Design the cover over a servo motor's encoder. Heights are from the rear bracket's end face and radii from the shaft axis.

The bracket is an octagon, 170 mm across flats. A sponge gasket with a 144 mm bore lies on it and must end up 1 mm thick under the cover. Four M5 screws go in at radius 84.5, at 67.5° from horizontal and every 90°. Their clamping force passes through brass sleeves, 7 mm across and 6 long. The encoder is 123 mm across, and its wiring rises to 44 mm.

On top, centred at height 24, sits a signal receptacle: flange 38.1 square, four M3 screws on a 29.36 square, barrel 28.6 across. Cable plugs pull on it by hand. Nothing may pass 96 mm in height.

Expect coolant splashes and up to 105 °C inside. We build 4,000 motors a year.

A closed shell with a connector seat, needed 4,000 times a year, is a moulding. Glass-filled PBT withstands the heat and coolant, and the grade is flame-retardant.

The walls are 3 mm with 1° of draft. The cap is 48 mm deep, which puts its inner face 46 mm above the bracket, 2 mm over the wiring. The body is 160 mm across, with a 5 mm flange of 170 to cover the gasket. Flutes at the corners give the screw heads and the key room.

The flange has 7 mm holes for the sleeves. These carry the screw force to the bracket, so the plastic does not creep and the gasket keeps its squeeze.

The receptacle's pad is flat at 86 mm from the axis and about 4 mm thick at mid-height. A slide forms it with the 30 mm port and four 4 mm holes for threaded inserts.

The model, in CadQuery:

```python
"""Cap.

Z runs along the shaft, away from the bracket, and Y up toward the receptacle.
z = 0 is the flange's underside, 1 mm above the bracket's end face.
Stations, such as CAP_AT and the plug's "at", count from the motor's front flange face; the bracket's end face is at 374.
"""

import math
import cadquery as cq

ACROSS = 170  # octagon, across flats
BOLT_R = 84.5  # all body bolts stand in the octagon's corners
TIE_ANGLE, BOLT_ANGLE = 22.5, 67.5
HOUSING_L = 97
FRONT_AT, FRONT_L = HOUSING_L, 35
CORE_AT = FRONT_AT + FRONT_L
CORE_L = 150
REAR_AT = CORE_AT + CORE_L
REAR_L = 92
SPONGE_FITTED = 1
CAP_AT, CAP_L, CAP_FLANGE_T = REAR_AT + REAR_L + SPONGE_FITTED, 48, 5
SLEEVE_D = 7
INSERT_D = 4
CAP_ACROSS, CAP_WALL, CAP_DRAFT, CAP_EDGE, FLUTE_R = 160, 3, 1, 2.5, 7.5
CAP_PAD, CAP_PAD_T, CAP_CORNER = 86, 4.5, 4
PIP_D, PIP_H, PIP_CORE = 9, 1.5, 5  # in the flutes that have no screw
SIGNAL_PLUG = dict(at=398, pad=CAP_PAD, holes=29.36, port=30)


def tan(angle):
    return math.tan(math.radians(angle))


def polar(r, angle):
    return r * math.cos(math.radians(angle)), r * math.sin(math.radians(angle))


def octagon(across, corner):
    tip = across / 2 / math.cos(math.pi / 8)
    wire = cq.Workplane("XY").polyline([polar(tip, TIE_ANGLE + 45 * k) for k in range(8)]).close().val()
    return wire.fillet2D(corner, wire.Vertices())


def cap_outline(inset, pad):
    """The fluted outline of the cap with its connector pad, inset from the outside."""
    flat, flute = CAP_ACROSS / 2 - inset, FLUTE_R + inset
    x, y = polar(BOLT_R, BOLT_ANGLE)
    half = x - math.sqrt(flute**2 - (flat - y) ** 2)  # half of what the flutes leave of a flat
    r, a = math.hypot(flat, half), math.degrees(math.atan2(half, flat))
    sides = [[polar(r, 45 * k - a), polar(r, 45 * k + a)] for k in range(8)]
    sides[2] = [(x - flute, y), (x - flute, pad), (flute - x, pad), (flute - x, y)]

    outline = cq.Workplane("XY").moveTo(*sides[0][0])
    for k, side in enumerate(sides):
        for point in side[1:]:
            outline = outline.lineTo(*point)
        outline = outline.threePointArc(polar(BOLT_R - flute, TIE_ANGLE + 45 * k), sides[(k + 1) % 8][0])
    wire = outline.close().val()
    # the pad's sides run smoothly into the flutes, so those two vertices stay
    corners = [v for v in wire.Vertices() if abs(v.Y - y) > 0.001]
    return wire.fillet2D(4.5 - inset * 0.7, corners)


def at_flange_root(edge):
    """Whether an edge lies on top of the flange, but not on its rim."""
    c = edge.Center()
    x, y = abs(c.x), abs(c.y)
    return abs(c.z - CAP_FLANGE_T) < 0.01 and max(x, y, (x + y) / math.sqrt(2)) < ACROSS / 2 - 0.8


fall = CAP_L * tan(CAP_DRAFT)
part = (
    cq.Workplane("XY")
    .add(cap_outline(0, CAP_PAD + fall))
    .toPending()
    .extrude(CAP_L, taper=CAP_DRAFT)
    .faces(">Z")
    .edges()
    .fillet(CAP_EDGE)
    .cut(cq.Workplane("XY", origin=(0, CAP_PAD, 0)).box(ACROSS, 10, 3 * CAP_L, centered=(True, False, True)))
)
flange = cq.Workplane("XY").add(octagon(ACROSS, CAP_CORNER)).toPending().extrude(CAP_FLANGE_T, taper=2)
part = part.union(flange)
part = part.edges().filter(at_flange_root).fillet(0.5)

pip = (
    cq.Workplane(obj=cq.Solid.makeCone(PIP_D / 2, PIP_D / 2 - 0.15, PIP_H))
    .faces(">Z")
    .edges()
    .fillet(0.5)
    .val()
)
pips = (
    cq.Workplane("XY", origin=(0, 0, CAP_FLANGE_T))
    .polarArray(BOLT_R, TIE_ANGLE, 360, 4)
    .eachpoint(lambda loc: pip.moved(loc), True)
)
core = cq.Solid.makeCone(PIP_CORE / 2, PIP_CORE / 2 - 0.15, CAP_FLANGE_T + PIP_H - CAP_WALL)
cores = (
    cq.Workplane("XY")
    .polarArray(BOLT_R, TIE_ANGLE, 360, 4)
    .eachpoint(lambda loc: core.moved(loc), True)
)
part = part.union(pips).cut(cores)  # cored from below

hollow = (
    cq.Workplane("XY")
    .add(cap_outline(CAP_WALL, CAP_PAD - CAP_PAD_T + fall))
    .toPending()
    .extrude(CAP_L - CAP_WALL, taper=CAP_DRAFT)
    .faces(">Z")
    .edges()
    .fillet(1)
)
part = part.cut(hollow)

sleeves = (
    cq.Workplane("XY")
    .polarArray(BOLT_R, BOLT_ANGLE, 360, 4)
    .circle(SLEEVE_D / 2)
    .extrude(CAP_FLANGE_T)
)
part = part.cut(sleeves)  # for the sleeves under the screws

plug_at = (0, SIGNAL_PLUG["pad"], SIGNAL_PLUG["at"] - CAP_AT)
port = cq.Solid.makeCone(
    SIGNAL_PLUG["port"] / 2 + 0.15,
    SIGNAL_PLUG["port"] / 2,
    CAP_PAD_T + 1,
    cq.Vector(*plug_at),
    cq.Vector(0, -1, 0),
)
inserts = (
    cq.Workplane("XZ", origin=plug_at)
    .rarray(SIGNAL_PLUG["holes"], SIGNAL_PLUG["holes"], 2, 2)
    .circle(INSERT_D / 2)
    .extrude(CAP_PAD_T + 1)
)
part = part.cut(cq.Workplane(obj=port)).cut(inserts)  # for M3 heat-set inserts

result = part
```
